The flight controller's gyroscope must be kept from the rotors' vibration, at 147 turns a second in a hover. Design the soft mount between its board and the flat film below.

Datum: the board's centre, +y forward. The board is 24 mm wide from y = 12.6 to -12.6, with a tongue 20.4 mm wide that goes on to y = -21.3. Standoffs beside the tongue leave 21.6 mm between them. Pins stick out 0.5 mm below the board. The film ends at y = 10.6; in front of it, at y = 11.4, two 0.9 mm leads drop from the board.

Two zones underneath must stay free: the receiver, within x = ±7.5 behind y = -9.6; and the battery leads' joints and a 0.7 mm thick cable tie, from x = -1.5 to 5.1, forward of y = 5.5. The board may stand at most 3 mm up. It weighs 3.5 g and sees 40 g in a landing. Plugs are pushed in from above near y = 7 and y = -8, and from behind at the rear edge. 2,000 a year.

Screws would pass vibration of every frequency straight on, and foam at least holds back the fastest, so the board sits on foam with adhesive on both faces. At 2 mm thick, it lets the 0.5 mm pins sink in with 1.5 mm left below them, and the cable tie hangs free.

The pad is 21.2 mm wide, 0.2 mm clear of each standoff, and runs from y = 10.2 to -21.3. The board is thus held almost from end to end and doesn't tip when a plug is pushed in.

Two bays are cut out. The rear one is 15 mm wide and leaves a 3.1 mm rail on each side of the receiver. The front one, 7.6 mm wide from y = 5, takes the battery joints and the tie.

About 450 mm² remains. A landing presses with 0.0035 x 40 x 9.81 = 1.4 N, only 3 kPa. Die cutting makes both bays and the 0.5 mm corner radii in one stroke.

The pad alone doesn't keep the hover's vibration from the gyroscope. Soft foam has a modulus of about 0.1 MPa, so the pad is a spring of 0.1 x 450 / 2 = 22 N/mm, on which 3.5 g resonates near 400 Hz. To take anything off 147 Hz, that would have to lie under 147 / 1.41 = 104 Hz, with a foam some fifteen times softer. To leave only a fifth, it would have to lie at 60 Hz, on a spring of 0.5 N/mm. A landing would press that down by 1.4 / 0.5 = 2.8 mm, and even a board 3 mm up has only 2.5 mm below its pins.

The flight controller's designer is therefore asked for a second-order low-pass filter at 60 Hz on the gyroscope's signal. It leaves 1 / √(1 + (147 / 60)⁴) = 0.16 of the vibration at 147 Hz, or about a fifth with the 16% that the foam adds there, and it delays the signal by some 4 ms, which the tuning of the flight control has to allow for. The foam itself helps only above some 570 Hz.

The model, in FreeCAD:

```python
"""Foam tape. Carries the flight controller from end to end: two rails pass the receiver under the tongue, and a bay takes the battery's joints and tie."""

import FreeCAD as App
import Part
from FreeCAD import Vector

FOAM = 2
TONGUE_END = -21.3
TIE_AT = (1.8, 10.4)
PAD_HALF, PAD_FRONT, PAD_RAIL, PAD_CORNER = 10.6, 10.2, 3.1, 0.5  # the foam under the board
RADIO_BAY_Y, LEAD_BAY_Y, LEAD_BAY_WIDTH = -9.6, 5, 7.6

foam = Part.makeBox(2 * PAD_HALF, PAD_FRONT - TONGUE_END, FOAM, Vector(-PAD_HALF, TONGUE_END, 0))
radio_bay = Part.makeBox(2 * (PAD_HALF - PAD_RAIL), -TONGUE_END, FOAM,
                         Vector(PAD_RAIL - PAD_HALF, RADIO_BAY_Y + TONGUE_END, 0))
lead_bay = Part.makeBox(LEAD_BAY_WIDTH, PAD_FRONT, FOAM,
                        Vector(TIE_AT[0] - LEAD_BAY_WIDTH / 2, LEAD_BAY_Y, 0))
foam = foam.cut(radio_bay).cut(lead_bay).removeSplitter()

corners = [e for e in foam.Edges if e.BoundBox.ZLength > FOAM / 2]
foam = foam.makeFillet(PAD_CORNER, corners)

result = foam
Part.show(result)
```
